Two of these carry the motor of a propeller-driven toy car, one behind the other, 12 mm apart. Zero is the middle of the foot, on the deck's top.

What it meets:
- Motor: round, 20.1 mm within 0.05, with two level flats 15.1 mm apart. Its axis is at height 51 mm.
- Below: the deck and a tie under it, each 2.5 mm thick, with slots 9.92 mm across x 2.42 mm.
- Above: a cap, 2.5 mm thick, with its underside at 62 mm and the same slot.

What it must do:
- Hold the motor without fasteners, against 0.09 N of pull and 2.9 mN·m of torque.
- In a crash, let the motor slide back at about 40 N, shared by the pair, before anything breaks. A child then pushes it forward again.
- Leave the propeller's air as free a path as strength allows.

Dry indoor use. 40,000 a year.

The slots call for a 2.5 mm sheet and the window must be accurate, so the plate is laser-cut plywood. The grain of the outer plies must run upright, as the sheet is far weaker when bent across it.

The window is 19.98 mm across its middle, 0.12 mm less than the motor. It touches only the middle of each round side, where cheeks of 3.3 mm can spring, and falls away toward the corners. That sets the sliding force, which is an estimate of 40 N for the pair and needs a test, as it changes quickly with the motor's size. The window is 15.3 mm high, so the flats have 0.1 mm of play on each side and back up the torque.

In a crash each plate takes 20 N at 51 mm, or 1,020 N·mm. If the cap, at 62 mm, keeps both plates parallel, a plate of even width passes 20 × 51² / (2 × 62) = 420 N·mm up through its cheeks, or 61 MPa, and leaves 600 N·mm, or 58 MPa, to its foot tab. The window softens the upper part, so the foot tab sees more still: about 720 N·mm with the widths as drawn, or 69 MPa, above basswood's 60. So the foot tab is too weak to outlast the motor's slide. It must be 16 mm wide instead of 10, which brings it to 720 / (16 × 2.5² / 6) = 43 MPa. The slots in deck and tie must widen with it, and the tie itself by 6 mm. The cheeks may break before the motor slides too, so this still needs a crash test. To hold the moment, the lower tab is 5 mm long, through both deck and tie. The foot is 28 mm wide, and the sides curve in to an 18.6 mm waist to let air past.

The part in build123d (millimetres):

```python
"""Motor plate, drawn lying flat: its height runs along y, from the deck's top."""

from math import sqrt
from build123d import *

PLY = 2.5  # three-ply basswood, as sold for models
LEAD_IN = 0.4  # on the corners of tabs
TAB = 10  # width of the upper and the lower tab
PROP_HEIGHT = 51  # above the deck
PLATE_H = 62
PLATE_FOOT_W = 28
PLATE_FOOT_H = 3
PLATE_WAIST_W = 18.6
PLATE_WAIST_H = 24.5
PLATE_HEAD_W = 26.6
PLATE_NECK_H = 43.5
PLATE_CORNER_R = 5
WINDOW_GRIP = 0.12  # the two cheeks spring apart by this much on the can; the motor slides in both plates at about 40 N
WINDOW_PLAY = 0.1  # over each of the can's flats
WINDOW_RELIEF = 0.25  # the window's sides fall away from the can toward its corners
MOTOR_D = 20.1  # bought to within 0.05
MOTOR_FLATS = 15.1


def tab(width, length):
    """A tab that stands on the x axis and points to +y, with a lead-in on both corners."""
    with BuildSketch() as sketch:
        Rectangle(width, length, align=(Align.CENTER, Align.MIN))
        chamfer(sketch.vertices().group_by(Axis.Y)[-1], LEAD_IN)
    return sketch.sketch


def motor_window():
    """For the 130 motor frame: it touches only the middle of each round side, where the plate's cheeks are slender."""
    side, top = (MOTOR_D - WINDOW_GRIP) / 2, MOTOR_FLATS / 2 + WINDOW_PLAY
    corner = sqrt((MOTOR_D / 2 + WINDOW_RELIEF) ** 2 - top**2)
    with BuildSketch() as sketch:
        with BuildLine():
            for way in (-1, 1):
                ThreePointArc((way * corner, -top), (way * side, 0), (way * corner, top))
                Line((-corner, way * top), (corner, way * top))
        make_face()
    return sketch.sketch


foot, head = PLATE_FOOT_W / 2, PLATE_HEAD_W / 2
with BuildPart() as plate:
    with BuildSketch():
        with BuildLine():
            Polyline((0, 0), (foot, 0), (foot, PLATE_FOOT_H))
            ThreePointArc((foot, PLATE_FOOT_H), (PLATE_WAIST_W / 2, PLATE_WAIST_H), (head, PLATE_NECK_H))
            FilletPolyline((head, PLATE_NECK_H), (head, PLATE_H), (0, PLATE_H), radius=PLATE_CORNER_R)
            mirror(about=Plane.YZ)
        make_face()
        add(tab(TAB, 2 * PLY), rotation=180)  # through the deck and the tie
        with Locations((0, PLATE_H)):
            add(tab(TAB, PLY))
        with Locations((0, PROP_HEIGHT)):
            add(motor_window(), mode=Mode.SUBTRACT)
    extrude(amount=PLY / 2, both=True)

result = plate.part
```
